Our indoor base runs on four hub-motor wheels that also steer on the spot. Please design their tyre. That makes 400 a year.

The finished wheel must be 140 mm across. The rim is aluminium, 124 across and 52 wide. It has four grooves, each 5 wide and 1 deep, centred 6 and 18 mm either side of the wheel's middle. Beyond the rim the two wheel covers continue at 123.6 across, then rise to 130 at 29 mm from the middle. They are screwed on later and should close against the tyre's sides.

A wheel carries 356 N, and up to 500 N in a skid with 400 N sideways. The motor drives it with up to 10 N m, at 1.5 m/s. It must grip dry lab floors, roll quietly and never creep on the rim.

Grip and quiet running call for rubber, and creep rules out a loose band. I vulcanise natural rubber directly on the blasted and primed rim. It also fills the four grooves, so it is keyed against sideways push as well as bonded.

The tread is 8 mm thick: 124 to 140. It is 58 wide, 3 more than the rim at each end, so it covers the joints between rim and covers and meets their raised edges.

The wheel turns on the spot, and a wide flat tyre would scrub hard at its edges. So the tread is crowned by 0.4 mm, which puts more of the load near the middle, and its edges are rounded to 3 mm. There is no pattern: on a dry floor it would only cost contact.

The mould parts at the crown, where the tyre is widest across.

The part in CadQuery (millimetres):

```python
"""Tyre."""

import cadquery as cq

WHEEL_D, WHEEL_W = 140, 58
RIM_D = 124
TYRE_R = 3
RIM_GROOVES, RIM_GROOVE = (-18, -6, 6, 18), (5, 1)  # they key the rubber


def rim_grooves():
    width, depth = RIM_GROOVE
    return (
        cq.Workplane("XZ")
        .pushPoints([(RIM_D / 2 - depth / 2, z) for z in RIM_GROOVES])
        .rect(depth, width)
        .revolve(360, (0, 0, 0), (0, 1, 0))
    )


TYRE_CROWN = 0.4


def tyre_section():
    edge = WHEEL_D / 2 - TYRE_CROWN
    return (
        cq.Sketch()
        .segment((edge, WHEEL_W / 2), (RIM_D / 2, WHEEL_W / 2))
        .segment((RIM_D / 2, WHEEL_W / 2), (RIM_D / 2, -WHEEL_W / 2))
        .segment((RIM_D / 2, -WHEEL_W / 2), (edge, -WHEEL_W / 2))
        .arc((edge, -WHEEL_W / 2), (WHEEL_D / 2, 0), (edge, WHEEL_W / 2))
        .assemble()
        .vertices(">X")
        .fillet(TYRE_R)
        .reset()
    )


tyre = (
    cq.Workplane("XZ")
    .placeSketch(tyre_section())
    .revolve(360, (0, 0, 0), (0, 1, 0))
    .union(rim_grooves())  # it is vulcanised on the rim, and fills its grooves
)

result = tyre
```
